To take up play in the gripper's drive, each finger needs a spring that always pushes it open: at least 90 N mm when fully open, at most 300 N mm when shut. The finger turns 73.6° between the two.

Datum: the finger's inner pivot, with z = 0 in the link's middle and x along the link. The coil sits on a 9.4 mm sleeve with a 10.4 mm collar to pass over, in a fork 16 mm wide whose floor is 8.5 mm from the axis. That collar stands at z −7.9 to −6.1, and the leg of the other finger's spring rests on it, at z −7.6 to −6.2. One end is held by the link in a 1.5 mm hole along x, at y 6, z −5, from x 8.5 to 14. The other end rests on a fixed collar, 10.4 mm across, z 6.1 to 7.9, on a parallel axis 21 mm away, the other finger's inner pivot. Seen from +z, that axis lies 196° anticlockwise from x when the finger is open and 270° when it is shut. Closing must wind the coil tighter. Two per gripper, 2,400 a year, dry.

Two limits set the rate: no more than 210 N mm of rise over 73.6°. A soft coil with some preload meets both.

I choose 1.4 mm spring wire on a 12 mm mean diameter, with about 8.2 turns. Counting the legs as 0.3 turn, the rate is 206,000 × 1.4⁴ / (64 × 12 × 8.5) = 121 N mm per radian, or 2.1 per degree. Wound up by 50° when open it gives 105 N mm, and about 265 when shut.

Bending stress when shut is 32 × 265 / (π × 1.4³) = 984 MPa, about 1,080 on the inside of the curve, roughly half of what such wire breaks at.

The inside diameter of 10.6 mm passes the collar. At a pitch of 1.45 mm the coil takes 13.3 mm of the 16 mm fork, from z −5.7 to 7.6, and clears the other spring's leg by 0.5 mm. One leg runs straight into the link's hole. The other leaves tangentially and reaches 1.5 mm past its contact with the far collar.

The model shows the spring fitted, with the finger 20° short of fully open and the coil wound up by 70°. It must be coiled to its free shape: 8.0 turns of 12.3 mm mean diameter, with the two legs pointing opposite ways. Coiled as drawn, it would be slack when the finger is open.

The model, in FreeCAD:

```python
"""Finger spring. Presses the finger open, with 105 N mm when open and 265 when shut, so thread and pivots always bear on their gripping side.

One leg lies in the link's hole, the other under the collar on the other finger's sleeve.
Drawn fitted, 20° short of fully open and wound up by 70°; this is not the free shape to coil."""

import FreeCAD as App
import Part
from FreeCAD import Vector
from math import asin, cos, degrees, radians, sin

UP = Vector(0, 0, 1)
LEFT = Vector(-1, 0, 0)


def polar(radius, angle):
    return radius * cos(radians(angle)), radius * sin(radians(angle))


SHORT_X, SHORT_Z = polar(27, 60)
OUTER_X = 24
INNER_X = OUTER_X - SHORT_X
POSE = 54
COIL_D = 12
COIL_WIRE = 1.4
COIL_PITCH = 1.45
COIL_TURNS = 8
COIL_Z = 6.9
COLLAR_D = 10.4
ANCHOR_END = 14
LEG_ANGLE = degrees(asin((COIL_D + COLLAR_D + COIL_WIRE) / (4 * INNER_X)))
LEG_L = 2 * INNER_X * cos(radians(LEG_ANGLE)) + 1.5
COIL_SWEEP = 360 * COIL_TURNS + LEG_ANGLE + 90 - POSE
ANCHOR_Z = COIL_Z - COIL_PITCH * COIL_SWEEP / 360
LEG_WAY = Vector(*polar(1, COIL_SWEEP), 0)
COIL_START = Vector(*polar(COIL_D / 2, 90 + COIL_SWEEP), COIL_Z)
LEG_TIP, ANCHOR_TIP = COIL_START - LEG_WAY * LEG_L, Vector(ANCHOR_END, COIL_D / 2, ANCHOR_Z)

anchor = Part.LineSegment(ANCHOR_TIP, Vector(0, COIL_D / 2, ANCHOR_Z)).toShape()
coil = Part.makeHelix(COIL_PITCH, COIL_Z - ANCHOR_Z, COIL_D / 2)
coil.Placement = App.Placement(Vector(0, 0, ANCHOR_Z), App.Rotation(UP, 90))
leg = Part.LineSegment(COIL_START, LEG_TIP).toShape()
wire = Part.Wire([anchor] + coil.Edges + [leg])

section = Part.Wire([Part.Circle(ANCHOR_TIP, LEFT, COIL_WIRE / 2).toShape()])
spring = wire.makePipeShell([section], True, False)

result = spring
Part.show(result)
```
